A 5.9 kg main breaker is screwed to an upright steel plate, and its terminals lie 37 mm above its base, while the copper bars that bolt onto them are held 40 mm above the plate; this part goes under the breaker and makes up the difference. The breaker's base measures 255 x 140 mm and is held by four M5 screws at 180 x 45 mm about its centre, and an earth bar on the plate runs parallel to its long side, 78 mm from that centre. The terminals carry 370 A at 400 V and warm the breaker, the screws stay tight for years, and one is needed for each of 500 chargers a year.

Without this packing the terminals would sit 3 mm below the bars, and tightening the M10 bolts would bend the bars or drag on the breaker. The thickness is therefore 3 mm, in one sheet under the whole base, so that the case isn't strained between separate washers.

The material has to keep that thickness under tight screws beside warm terminals. GPO-3, a glass-mat polyester laminate, creeps far less than a soft plastic sheet, resists flame and arcs, and puts no further metal under the live parts.

The outline is 259 x 150 mm, 2 mm beyond the case at each end and 5 mm at each side. The base stays fully supported even when the screws sit to one side of their 5.5 mm holes, and 3 mm remain to the earth bar.

At 500 a year a flat piece like this is routed from sheet, holes included, with no tool to pay for.

The part in FreeCAD (millimetres):

```python
"""Breaker mat."""

import FreeCAD as App
import Part
from FreeCAD import Vector

BREAKER = (255, 140, 110)
BREAKER_HOLES = (180, 45)
BREAKER_MAT = 3
CLEAR = {3: 3.4, 4: 4.5, 5: 5.5, 6: 6.6, 8: 9, 10: 11, 12: 14}


def corners(w, h):
    return [(-w / 2, -h / 2), (w / 2, -h / 2), (w / 2, h / 2), (-w / 2, h / 2)]


def drill(shape, spots, d, reach=2500):
    """Round holes square to the XY plane, as far as reach to both sides of it."""
    holes = [Part.makeCylinder(d / 2, 2 * reach, Vector(x, y, -reach)) for x, y in spots]
    return shape.cut(holes)


def rounded(w, h, r, thickness):
    plate = Part.makeBox(w, h, thickness, Vector(-w / 2, -h / 2, 0))
    upright = [e for e in plate.Edges if e.BoundBox.ZLength > thickness / 2]
    return plate.makeFillet(r, upright)


mat = rounded(BREAKER[0] + 4, BREAKER[1] + 10, 2, BREAKER_MAT)
mat = drill(mat, corners(*BREAKER_HOLES), CLEAR[5])

result = mat
Part.show(result)
```
